- Job: a fixed pin that stands out from a lug and carries the swinging eye of a levelling rod.
- Datum: the lug's face toward the eye. The lug's bore is 55 mm and 62 mm long.
- On the eye's side, two taper roller bearings with a 55 mm bore take 9.5 to 26.5 mm and 29.5 to 46.5 mm from the datum.
- A lip seal runs on a 65 mm track from 3 to 9 mm.
- A spacer and shims fill the rest, up to a cap at 56 mm; this cap sets the preload. A second cap covers the lug's far face and must hold the pin in the lug without play.
- The rod is preloaded on its pins on the bench; pin and rod then go into the lug together.
- Fresh grease has to reach the gap between the bearings from either cap.
- Load: 6 kN across the pin at 28 mm, accelerations included.
- Quantity: 900 a year.

The load bends the pin by 6 kN × 28 mm = 168 N m at the lug, only about 10 MPa in a 55 mm section. So the bearings set the diameter, not strength. The pin is turned from 42CrMo4 and ground on its seats.

A 65 mm collar, 9.5 mm wide, does three jobs: it backs the inner bearing, the seal runs on it, and it bears on the lug. The bearing end is 55.02 mm, for a press fit. The lug end is 54.98 mm, so it slides in with the rod already built up. It stops 0.3 mm short of the lug's far face, and the cap therefore clamps the lug against the collar instead of bottoming on the pin.

Each end has six M6 threads on a 41 mm circle for its cap. An 8 mm bore runs through the middle, and a 4 mm cross hole leads grease out between the bearings.

The model, in FreeCAD:

```python
"""Pivot pin. Its end in the eye is z = 0. The brief's datum, the lug's face, is z = 56: the brief's distances run from there back toward z = 0, and the lug lies beyond."""

import math
import FreeCAD as App
import Part
from FreeCAD import Vector


def polar(r, angle, about=(0, 0)):
    return (about[0] + r * math.cos(math.radians(angle)), about[1] + r * math.sin(math.radians(angle)))


def circle_of(count, d, first=0, about=(0, 0)):
    return [polar(d / 2, first + 360 * k / count, about) for k in range(count)]


PRESS = 0.02
PIN_D = 55
BEARING_W = 17
SEAL_BORE = 65
EYE_W = 50
EYE_SHOULDER = 3
ROD_PLANE = 123
PIVOT_GAP = 3
LUG = (ROD_PLANE + EYE_W / 2 + PIVOT_GAP, 213)  # the two faces of this pin's lug, on the same scale as ROD_PLANE, the eye's middle
PIVOT_CIRCLE = 41


def turned(profile):
    """A body of revolution about z through the points (radius, z)."""
    points = [Vector(r, 0, z) for r, z in profile]
    face = Part.Face(Part.makePolygon(points + points[:1]))
    return face.revolve(Vector(0, 0, 0), Vector(0, 0, 1), 360)


CONE_BACK = EYE_SHOULDER / 2 + BEARING_W
SPACER_END = EYE_W / 2 + PIVOT_GAP
PIN_COLLAR = (SPACER_END + CONE_BACK, 2 * SPACER_END)  # between the inner bearing and the lug; the seal runs on it
NIP = 0.3  # a pin ends so far short of its lug's face, so that the cap clamps the lug against the collar
LONG_PIN = PIN_COLLAR[1] + LUG[1] - LUG[0] - NIP
PIVOT_SPOTS = circle_of(6, PIVOT_CIRCLE, 30)


def pin_profile(length, c=1):
    """The cones are pressed on the first step; the last slides into the lug. The square outer corners are broken."""
    pressed, collar, sliding = (PIN_D + PRESS) / 2, SEAL_BORE / 2, (PIN_D - PRESS) / 2
    low, high = PIN_COLLAR
    return [
        (0, 0),
        (pressed - c, 0), (pressed, c),
        (pressed, low),
        (collar - c, low), (collar, low + c),
        (collar, high - c), (collar - c, high),
        (sliding, high),
        (sliding, length - c), (sliding - c, length),
        (0, length),
    ]


def pin_cuts(length):
    # eye end screws
    cuts = [Part.makeCylinder(6 / 2, 14, Vector(x, y, 0)) for x, y in PIVOT_SPOTS]
    # lug end screws
    cuts += [Part.makeCylinder(6 / 2, 14, Vector(x, y, length - 14)) for x, y in PIVOT_SPOTS]
    # grease way, from end to end
    cuts.append(Part.makeCylinder(8 / 2, length + 2, Vector(0, 0, -1)))
    # grease outlet
    cuts.append(Part.makeCylinder(4 / 2, PIN_D / 2 + 1, Vector(0, 0, SPACER_END), Vector(1, 0, 0)))
    return cuts


blank = turned(pin_profile(LONG_PIN))
result = blank.cut(pin_cuts(LONG_PIN)).removeSplitter()
Part.show(result)
```
